- Part of the holder for a film roll. It joins a lower and an upper centring cone, so that both turn as one about a fixed vertical pin.
- Datum: top face of the lower cone. The upper cone's lower face lies 272.5 mm above it.
- Both cones are plastic, with a bore of 29.91 mm, 25 mm deep, in the faces that look at each other. The joint must hold without play.
- The pin is 20 mm in diameter and runs right through. The part must not touch it.
- The film core around it has a 76 mm bore.
- Load: about 100 N sideways from film pull and braking, and a light drag torque of 2 N m. Up to 130 rpm.
- It stays on the pin with the cones when the roll is changed; dry indoor air.
- 300 pieces a year.

The two cones need a fixed distance and a common axis. Shoulders give the first, pressed ends the second.

Each end is turned to 30 mm over 24.5 mm of length. In the cones' 29.91 mm bores that is a press of 0.09 mm, which soft plastic accepts and which carries the 2 N m without a pin or glue. Between the ends the tube stays at 32 mm, and its 1 mm shoulders stop against the cones, 272.5 mm apart. Overall length is 321.5 mm.

The ends are 0.5 mm shorter than the bores are deep. With ordinary tolerances an end of the full 25 mm could be 0.2 mm long in a bore 0.2 mm shallow; it would meet the floor first, and the shoulder would stand 0.4 mm off its cone. At 24.5 mm the shoulder still seats first.

The bore is 24 mm and leaves 2 mm all round the pin, so only the cones run on it. Even if 100 N acted at mid-length, 100 x 272.5/4 = 6.8 N m would give about 3 MPa. Strength is no issue, and aluminium 6061 keeps the lifted weight down.

Drawn tube of 32 x 4 mm needs turning only at its ends. Chamfers of 0.5 mm lead it into the bores.

The model, in CadQuery:

```python
"""Spool tube, upright with its lower end at z = 0.5; the lower cone's top face, the brief's datum, lies at z = 25."""

import cadquery as cq

BASE_Z = 755
END_T = 10
BASE_TOP = BASE_Z + END_T
ROLL_PIN_L = 400

CONE_Z = BASE_TOP + 1
SPOOL_D = 30
SPOOL_SEAT = 25  # depth of the cones' bores
SEAT_ROOM = 0.5  # between each end and its bore's floor, so that the shoulder seats first
CONE_L = 60
ROLL_CLIP_Z = BASE_TOP + ROLL_PIN_L - 6
UPPER_CONE_Z = ROLL_CLIP_Z - 0.5 - CONE_L

length = UPPER_CONE_Z + SPOOL_SEAT - (CONE_Z + CONE_L - SPOOL_SEAT)  # from floor to floor of the bores

middle = (
    cq.Workplane("XY", origin=(0, 0, SPOOL_SEAT))
    .circle((SPOOL_D + 2) / 2)
    .extrude(length - 2 * SPOOL_SEAT)
)

result = (
    cq.Workplane("XY", origin=(0, 0, SEAT_ROOM))
    .circle(SPOOL_D / 2)
    .extrude(length - 2 * SEAT_ROOM)
    .edges("%CIRCLE")
    .chamfer(0.5)
    .union(middle)
    .faces(">Z")
    .workplane(origin=(0, 0, 0))
    .hole(SPOOL_D - 6)
)
```
